When an 11 t drilling rig is slung, two lifting eyes over its rear axle each pull up with as much as 27 kN. Each eye is 20 mm thick and stands on a 10 mm top plate that is far too limp to carry this, and that is cut away from 240 mm ahead of the rear bulkhead to 60 mm short of the front one. The part lies under that plate, directly below the eye, and takes the pull to two bulkheads whose facing sides are 1,410 mm apart; the eye's centre is 170 mm from the rear one. The rear bulkhead has an opening under the bar's end, with its upper edge 94 mm below the top plate. An electrical cabinet leaves 168 mm of height below the top plate. Everything here is welded and painted. One is needed for each eye, which makes 120 a year.

I treat it as a beam on two supports with its load near one end. The moment is 27 kN x 170 x 1,240 / 1,410 mm = 4.0 kNm.

A flat bar on edge is enough. At 100 mm deep and 20 mm thick its section modulus is 33 cm³, so it bends with 121 MPa, about a third of S355's yield. At 60 mm deep the same bar would see 336 MPa, with nothing left for a jerk of the crane. The 100 mm also leaves 68 mm free over the cabinet.

The thickness matches the eye above, so the pull runs down in one plane through the top plate. The bar is laser-cut to 1,410 mm, a plain rectangle without holes, and is welded at both ends, and to the top plate wherever that covers it. At the rear its lowest 6 mm stand over the bulkhead's opening and get no weld. The 94 mm above them, welded on both sides with a throat of 4 mm, take the 24 kN there at 32 MPa in shear.

CAD program (CadQuery, mm):

```python
"""Hood rib, drawn flat: x runs forward from the rig's steering hinge, y up from the ground, and z through the thickness."""

import cadquery as cq

SKIN = 3
WALL_T = 10
HOOD_TOP = 1870
HOOD_FRONT = -560
ARCH_X = -1350
ARCH_R = 630
MID_WALL = ARCH_X - ARCH_R
EYE_T = 20
RIB_DEPTH = 100

UNDER_HOOD = HOOD_TOP - 2 * SKIN - WALL_T


def make_hood_rib():
    # takes a lifting eye's pull to the two bulkheads
    return (
        cq.Workplane("XY", origin=(MID_WALL, UNDER_HOOD - RIB_DEPTH, -EYE_T / 2))
        .box(HOOD_FRONT - WALL_T - MID_WALL, RIB_DEPTH, EYE_T, centered=False)
    )


result = make_hood_rib()
```
